Glue has to get from a syringe barrel to a dispensing needle, through a holder block, at up to 0.6 MPa. Design the piece that carries it; 300 a year.

Heights are from the block's top face. The block is 15 mm thick with a 6.2 mm hole. Above it, the barrel's male Luer cone points down, its tip at +6.5, inside a collar with the female Luer lock thread. Below it, a nut with 6 mm of M6 thread bears on the block's underside and also holds the needle's lock. The needle's hub seats on a male Luer cone whose tip must be at -33. Cones and locks follow ISO 80369-7.

Operators twist barrels and needles on by hand many times a day, so the piece must not turn loose, and a spanner must hold it. It should leave few places for glue to set and be easy to clean.

Any joint along the glue's way would leak or trap cured glue, so one piece runs from cone to cone. It is turned from 10 mm hexagon brass, which cuts cleanly in small bores and threads.

The hexagon stays on for 3.5 mm as the shoulder on the block and the spanner's grip. Above it a 7.8 mm spigot has the two-start lock thread outside and the 6 per cent Luer socket inside. Its mouth at +12 takes 5.5 mm of the barrel's cone.

The 6 mm shank passes the block. Its last 8 mm, from -14 to -22, carry the M6 thread for the nut. The bore is 3 mm down to -14 and 2.5 mm from there, which keeps more metal under the thread and 0.75 mm of wall at the cone's tip. At 0.6 MPa that tip sees about 1.4 MPa.

CAD program (FreeCAD, mm):

```python
"""Outlet fitting. Carries the glue from the barrel's cone to the needle's without a joint."""

import math
import FreeCAD as App
import Part
from FreeCAD import Vector

UP = Vector(0, 0, 1)
DOWN = Vector(0, 0, -1)
LUER_TIP, LUER_TAPER, LUER_L, LUER_SEAT = 4, 0.06, 7.5, 5.5  # Luer cone, ISO 80369-7
LOCK = {"spigot": (7.8, 6.7), "lead": 5, "length": 4.5, "floor": 1.5, "flanks": 50}  # two-start Luer lock thread by crest and root, ISO 80369-7
FITTING_TOP = 12
FITTING_HEX = 3.5
FITTING_SHANK = 22
FITTING_TIP = -33
GLUE_WAY = 2.5
GLUE_INLET = (3, -14)
BRASS_AF = 10


def outline(corners):
    """A closed outline through (radius, z) corners."""
    points = [Vector(x, 0, z) for x, z in corners]
    return Part.makePolygon(points + points[:1])


def turned(profile):
    """Revolves (radius, z) corners about z."""
    return Part.Face(outline(profile)).revolve(Vector(0, 0, 0), UP, 360)


def hexagon(af):
    points = [Vector(af / math.sqrt(3) * math.cos(k * math.pi / 3), af / math.sqrt(3) * math.sin(k * math.pi / 3), 0) for k in range(6)]
    return Part.Face(Part.makePolygon(points + points[:1]))


def luer(from_tip):
    """Radius of the Luer cone."""
    return (LUER_TIP + LUER_TAPER * from_tip) / 2


def lock_thread(shape, crest, root, z, length):
    """Cuts both starts of a Luer lock, upward from z."""
    mouth = crest / 2 + math.copysign(0.1, crest - root)
    wide = LOCK["floor"] / 2 + abs(mouth - root / 2) * math.tan(math.radians(LOCK["flanks"] / 2))
    groove = outline([(root / 2, z - LOCK["floor"] / 2), (mouth, z - wide), (mouth, z + wide), (root / 2, z + LOCK["floor"] / 2)])
    turn = Part.makeHelix(LOCK["lead"], length, root / 2)
    turn.translate(Vector(0, 0, z))
    cutter = Part.Wire(turn.Edges).makePipeShell([groove], True, True)
    for start in (0, 180):
        shape = shape.cut(cutter.rotated(Vector(0, 0, 0), UP, start))
    return shape


top, end, tip, r, (inlet, step) = FITTING_TOP, -FITTING_SHANK, FITTING_TIP, LOCK["spigot"][0] / 2, GLUE_INLET
fitting = turned([(0, tip), (luer(0), tip), (luer(LUER_L), tip + LUER_L), (luer(LUER_L), end), (3, end + 0.8), (3, 0), (r, 0), (r, top - 0.5), (r - 0.5, top), (0, top)])
fitting = fitting.fuse(hexagon(BRASS_AF).extrude(Vector(0, 0, FITTING_HEX))).removeSplitter()
fitting = fitting.cut(turned([(0, top), (luer(LUER_SEAT), top), (luer(LUER_SEAT - LUER_L), top - LUER_L), (0, top - LUER_L)]))
fitting = fitting.cut(Part.makeCylinder(inlet / 2, top - step, Vector(0, 0, top), DOWN))
fitting = fitting.cut(Part.makeCylinder(GLUE_WAY / 2, step - tip, Vector(0, 0, tip), UP))
fitting = lock_thread(fitting, *LOCK["spigot"], top - LOCK["length"], LOCK["length"] + LOCK["floor"])

result = fitting
Part.show(result)
```
